A quadcopter stands on two legs, each splayed outward by 19° from the vertical. All distances run down the leg's axis from the hub's flat underside.

- Top: the leg pushes into a 16.05 mm sleeve, 18 mm deep and open to the hub's plate, on which it must stand squarely. An M3 bolt crosses it fore and aft at 13 mm.
- Bottom: a two-part joint closes on it with a 16 mm seat. Two pegs, 4.9 mm thick, enter it from the sides at 154.5 mm, square to the bolt. The seat's floor lies at 161.5 mm and must not be touched, since the pegs set the depth.
- Landing: 35 N in any horizontal direction at the foot, 174.5 mm down; 2.4 N m of twist; 21 N of weight.
- Light. 4,000 a year.

The holes govern this leg more than its bending does. The twist reaches the cross bolt as 2,400/14, about 170 N on each wall. On a 2 mm wall that is 28 MPa of bearing; a 1 mm wall would see nearly twice as much. So I choose roll-wrapped carbon-epoxy tube of 16 mm outside with a 2 mm wall, its outside ground to h9 so that it never exceeds 16 mm and enters the 16.05 mm sleeve. Bending at the sleeve's mouth, 156.5 mm from the load, is worst when drift is sideways and the weight adds to it: (35 x cos 19° + 21 x sin 19°) x 156.5/275 = 23 MPa.

The upper end is sawn at 19°, so it lies flat on the hub's plate and passes the weight straight in. The lower end is sawn square at 161 mm, which keeps it 0.5 mm off the seat's floor.

One jig drills both cross holes, because the angle between them sets the skid's heading: 3.2 mm for the bolt and, square to it, 5 mm for the pegs. Below the peg hole 4 mm of tube remains. The edges are brushed.

The part in CadQuery (millimetres):

```python
"""Leg tube. z = 0 is the middle of the mitred upper end."""

import cadquery as cq

TUBE_D = 16
LEG_WALL = 2  # bears the cross bolt and the lower joint's pegs
M3_HOLE = 3.2
SPLAY = 19
LEG_L = 161  # along its axis; the upper end is mitred and stands on the bottom plate
SOCKET_BOLT = 13
LEG_PEG_HOLE = 5
LEG_PEG_AT = 6.5


def tube(diameter, wall, length):
    return (
        cq.Workplane("XY")
        .circle(diameter / 2)
        .circle(diameter / 2 - wall)
        .extrude(length)
    )


stock = tube(TUBE_D, LEG_WALL, LEG_L + TUBE_D)
mitre = (
    cq.Workplane("XY")
    .transformed(rotate=(0, SPLAY, 0))
    .rect(4 * TUBE_D, 4 * TUBE_D)
    .extrude(-2 * TUBE_D)
)
leg = stock.translate((0, 0, -TUBE_D)).cut(mitre)

# Holes for the cross bolt, and square to it for the lower joint's pegs
bolt_hole = (
    cq.Workplane("XZ", origin=(0, 0, SOCKET_BOLT))
    .circle(M3_HOLE / 2)
    .extrude(TUBE_D, both=True)
)
peg_hole = (
    cq.Workplane("YZ", origin=(0, 0, LEG_L - LEG_PEG_AT))
    .circle(LEG_PEG_HOLE / 2)
    .extrude(TUBE_D, both=True)
)

result = leg.cut(bolt_hole).cut(peg_hole)
```
